- Keeps the front of an incubator's outer door cool while its heated lining stands at 180 °C. The front may reach 70 °C in a 25 °C room.
- Datum: the lining's centre, seen from the front. The lining is 578 mm wide and 720 mm high; its heater ends at z = -310 and 315.
- Lining to front panel: 33.3 mm. A foil heater with a sensor lead takes up to 2.7 mm of that on the lining.
- The part is glued to the front panel.
- A round cut-out, 16 mm across, stands 7 mm off the lining at x = 0, z = 100.
- Screw heads, 8 mm across, stand 3.4 mm off the front panel at (109, 208), (-109, 156) and (±109, 346).
- The door is 641.6 mm wide inside. Cables run up its left side, across the top above z = 346, and to terminals below z = -300.
- Must not burn or smell when hot.
- Yearly: 1,000.

Ceramic fibre board bears 180 °C without burning, and it keeps its thickness when the door is slammed. It is sawn and bored, with no tooling.

Two things must be in the order. The fibre must be alkaline-earth silicate, since the dust of refractory ceramic fibre is classed as a carcinogen; even so, saw and bore it under extraction, with a dust mask. And the board must be free of organic binder, or fired by its maker until the binder is gone, since binder can smoke and smell when the lining first gets hot.

I make it 30 mm thick, nearly all the room there is. With 0.06 W/mK and 10 W/m²K at the front, the panel warms by 155 x 0.1/(0.5 + 0.1) = 26 K, to about 51 °C. That is an estimate to be tested.

It holds only behind the board. Below the board 60 mm of the lining, and above it 30 mm, face the panel through air alone. With about 6 W/m²K across that gap, the panel there would warm by 155 x 6/(6 + 10) = 58 K, to about 83 °C, if the lining were at 180 °C right to its ends and no heat spread sideways in the panel. Both will lower it, but 70 °C is not yet shown for these two strips: measure them first.

The board is 568 mm wide, which leaves 37 mm at each side for cables. It runs from z = -300 to 330, clear of the terminals below and of the upper screws and cable above.

Two 20 mm holes go right through over the lower screw heads. A third, 20 mm across and 6 mm deep, takes the cut-out, which reaches 3.7 mm into the board.

The part in build123d (millimetres):

```python
"""Door insulation. x and y run from the lining's centre, and y is the brief's z; z = 0 is the face toward the lining, z = 30 the face on the front panel."""

from build123d import *

H = 870
WOOL = 50
WOOL_HOLE = 20
DOOR_CUT_OUT = (0, 100)
SKIN_W = 578
SKIN_H = 720
SKIN_Z = 462
BOSSES = [(-109, -62), (109, -62), (109, -200), (-109, -252)]


def block(x, y, z, mode=Mode.ADD):
    with Locations((x[0], y[0], z[0])):
        Box(x[1] - x[0], y[1] - y[0], z[1] - z[0], align=Align.MIN, mode=mode)


def mid(length):
    return -length / 2, length / 2


def holes(places, d, depth=4):
    with Locations(*places):
        Cylinder(d / 2, 2 * depth, mode=Mode.SUBTRACT)


with BuildPart() as p:
    block(mid(SKIN_W - 10), (60 - SKIN_H / 2, SKIN_H / 2 - 30), (0, 30))
    holes([(x, H + z - SKIN_Z) for x, z in BOSSES[2:]], WOOL_HOLE, WOOL)
    holes([DOOR_CUT_OUT], WOOL_HOLE, 6)

result = p.part
```
